A rice transplanter has a sighting rod at its nose, and we need the piece that holds it to the frame. Datum: the centre plane of the machine, at the lower front edge of the front cross member, a steel box section 80 high. The rod is 14 mm round steel. Its foot stands upright on the centre plane with its axis 132 ahead of the datum, and has two cross holes for M5 screws, 7 and 29 above it. The bumper's lower edge is 42 above the datum; stay under it. Someone may push the rod's upper end sideways with 50 N, about 580 above the screws and 310 behind the datum. Mud and water reach everything here. We build 1,000 a year.

The sideways push matters most: 50 N at 580 mm twists the piece with 29 N m. A flat plate on edge is the simplest thing that reaches forward under the bumper, so I laser-cut two alike from 8 mm S235 and weld their rear edges to the cross member. At the root each is 32 high. One alone would carry the push with about 50 MPa of torsion, and 45 MPa of sideways bending as the push acts 310 behind it; the two share it. Thinner sheet would suffer quickly, as the stress grows with the inverse square of the thickness.

The plates stand on either side of the rod, so two M5 screws 40 long go straight through all three, and without them the rod comes out forward. The gap of 14.5 is 0.5 more than the rod, and the screws draw it shut. A strip of the same 8 mm sheet, 14.5 wide and 32 high, is welded between the plates' rear ends: it makes them one piece, and keeps their gap while they are welded to the cross member. Each plate runs 16 past the rod's axis to leave edge round the 5.5 mm holes. Its upper edge rises only to 41 above the datum, 1 below the bumper. The front corners are rounded by 10, as people walk past them.

One plate would not hold the rod against the sideways push. That push acts 442 behind the rod's axis, so it also turns the round foot with 22 N m. Against a single flat plate only the two screws would resist, by bending: about 1,500 MPa in each M5, where class 8.8 yields at 640. Between two plates, each screw takes the turn as some 800 N of shear.

CAD program (FreeCAD, mm):

```python
"""Pointer lug, two like plates with a strip between them, drawn in side view: x rearward, y up, z to the machine's left. The brief's datum is at (-780, 601, 15)."""

import math
import FreeCAD as App
import Part
from FreeCAD import Vector

UP = Vector(0, 0, 1)
CLEAR = {3: 3.4, 4: 4.5, 5: 5.5, 6: 6.6, 8: 9, 10: 11, 12: 13.5, 16: 17.5}
WING_END = 1210
POINTER = {
    "points": [(0, -912, 595), (0, -912, 750), (0, -812, 1010), (0, -470, 1196)],
    "radius": 90,
    "section": {"type": "round", "d": 14},
}
POINTER_BOLTS = (608, 630)
FRAME_Y = (-780, WING_END)


def outline(corners):
    """A face through corners (x, y) or (x, y, radius)."""
    points = [Vector(c[0], c[1], 0) for c in corners]
    ends = []
    arcs = []
    for i, corner in enumerate(corners):
        p = points[i]
        radius = corner[2] if len(corner) == 3 else 0
        if not radius:
            ends.append((p, p))
            arcs.append(None)
            continue
        a = (points[i - 1] - p).normalize()
        b = (points[(i + 1) % len(points)] - p).normalize()
        half = a.getAngle(b) / 2
        setback = radius / math.tan(half)
        middle = p + (a + b).normalize() * (radius / math.sin(half) - radius)
        start, end = p + a * setback, p + b * setback
        ends.append((start, end))
        arcs.append(Part.Arc(start, middle, end).toShape())

    edges = []
    for i, arc in enumerate(arcs):
        if arc:
            edges.append(arc)
        edges.append(Part.LineSegment(ends[i][1], ends[(i + 1) % len(ends)][0]).toShape())
    return Part.Face(Part.Wire(edges))


def plate(face, thickness, *bores):
    """A flat piece on z = 0; bores are (diameter, centres)."""
    solid = face.extrude(UP * thickness)
    for d, centres in bores:
        for c in centres:
            solid = solid.cut(Part.makeCylinder(d / 2, thickness, Vector(c[0], c[1], 0), UP))
    return solid


y = POINTER["points"][0][1]
near_plate = plate(
    outline([(y - 16, 594, 10), (FRAME_Y[0], 608), (FRAME_Y[0], 640), (y - 16, 642, 10)]),
    8,
    (CLEAR[5], [(y, z) for z in POINTER_BOLTS]),
)
far = 8 + POINTER["section"]["d"] + 0.5
far_plate = near_plate.translated(Vector(0, 0, far))  # the second plate, on the rod's other side
strip = Part.makeBox(8, 640 - 608, far - 8, Vector(FRAME_Y[0] - 8, 608, 8))  # the strip that joins them at the root

result = near_plate.multiFuse([far_plate, strip]).removeSplitter()
Part.show(result)
```
